- Joins the two plastic halves of a pool robot's chassis at the rear, so that they can swing open by 50°.
- Heights are measured from the pool floor; the hinge axis is upright.
- Lower knuckle, on the left half: from 42 to 73.9 mm, hole 5.9 mm. The pin stays fixed here.
- Upper knuckle, on the right half: from 74 to 106 mm, hole 6.1 mm at its narrowest, which is at mid-height, 90 mm; it widens toward both ends. This one turns on the pin.
- The pin goes in from above, after both halves are in place, and must not drop through or stick out below.
- Load: 200 N across the joint between the knuckles, as the robot's hold-down tries to spread the halves.
- Always wet, opened by hand a few times a week.
- 1,500 pieces a year.

The joint needs one straight pin, tight below and free above. A single 6 mm diameter does both: it is 0.1 mm over size in the lower hole and has 0.1 mm of play in the upper one.

It is cold headed from stainless 316, since it lives in water. A straight knurl, rolled in over 8 mm near the lower end, grips the plastic, so the pin stays with the left half while the right one turns. A plain pin would hold only by its 0.1 mm of oversize, and that grip slackens as the plastic creeps. The knurl measures 6.05 mm at most over its crests, because it has to pass the 6.1 mm hole on its way down. In the lower hole its ridges are then 0.15 mm over size, and their edges keep the pin from turning.

Across the joint, 200 N makes 200 / 28 = 7 MPa of shear. Bending matters more: the upper knuckle bears on the pin where its hole is narrowest, 16.1 mm above the lower knuckle. That makes 200 × 16.1 = 3220 N mm, or 3220 / 21.2 = 152 MPa at the lower knuckle's mouth, and about 175 MPa 5 mm inside it. Even soft 316 yields only at about 205 MPa, so the pin holds, though with little to spare unless its wire is cold drawn.

Over the 30.7 mm in the lower knuckle the mean pressure is about 1.1 MPa, but the lever raises it at the mouth to 1.09 × (4 + 6 × 16.1 / 30.7) = 7.8 MPa. The halves are of ASA, which yields at about 40 MPa or more, so they bear it.

Below its head the pin is 63 mm long. The head, 9.6 mm across and 1.5 mm thick, stops just above the upper knuckle, and the tip ends about 1 mm inside the lower one. A 0.5 mm chamfer leads it in.

CAD program (CadQuery, mm):

```python
"""Hinge pin, head up; z = 0 is the underside of its head, 106.2 mm above the pool floor."""

import cadquery as cq

PIN_HEAD_D = 9.6
PIN_HEAD_H = 1.5
HINGE_D = 6
HINGE_Z = (42, 74, 106)
KNURL_D, KNURL_ROOT_D = 6.05, 5.8  # over its crests it must pass the upper knuckle's 6.1 hole
KNURL_Z, KNURL_RIDGES = (-61, -53), 36

low = HINGE_Z[0] + 1 - HINGE_Z[2]
knurl_length = KNURL_Z[1] - KNURL_Z[0]

pin = (
    cq.Workplane("XZ")
    .polyline([
        (0, low),
        (HINGE_D / 2 - 0.5, low),
        (HINGE_D / 2, low + 0.5),
        (HINGE_D / 2, 0),
        (PIN_HEAD_D / 2, 0),
        (PIN_HEAD_D / 2, PIN_HEAD_H),
        (0, PIN_HEAD_H),
    ])
    .close()
    .revolve(360, (0, 0, 0), (0, 1, 0))
)

# knurled near its lower end
knurl = cq.Workplane("XY", origin=(0, 0, KNURL_Z[0])).circle(KNURL_D / 2).extrude(knurl_length)

# A 90 degree groove between two of the knurl's ridges.
knurl_groove = cq.Workplane("XY").polyline([(0, 0), (0.2, -0.2), (0.2, 0.2)]).close().extrude(knurl_length)
grooves = (
    cq.Workplane("XY", origin=(0, 0, KNURL_Z[0]))
    .polarArray(KNURL_ROOT_D / 2, 0, 360, KNURL_RIDGES)
    .eachpoint(knurl_groove.val())
)

result = pin.union(knurl).cut(grooves)
```
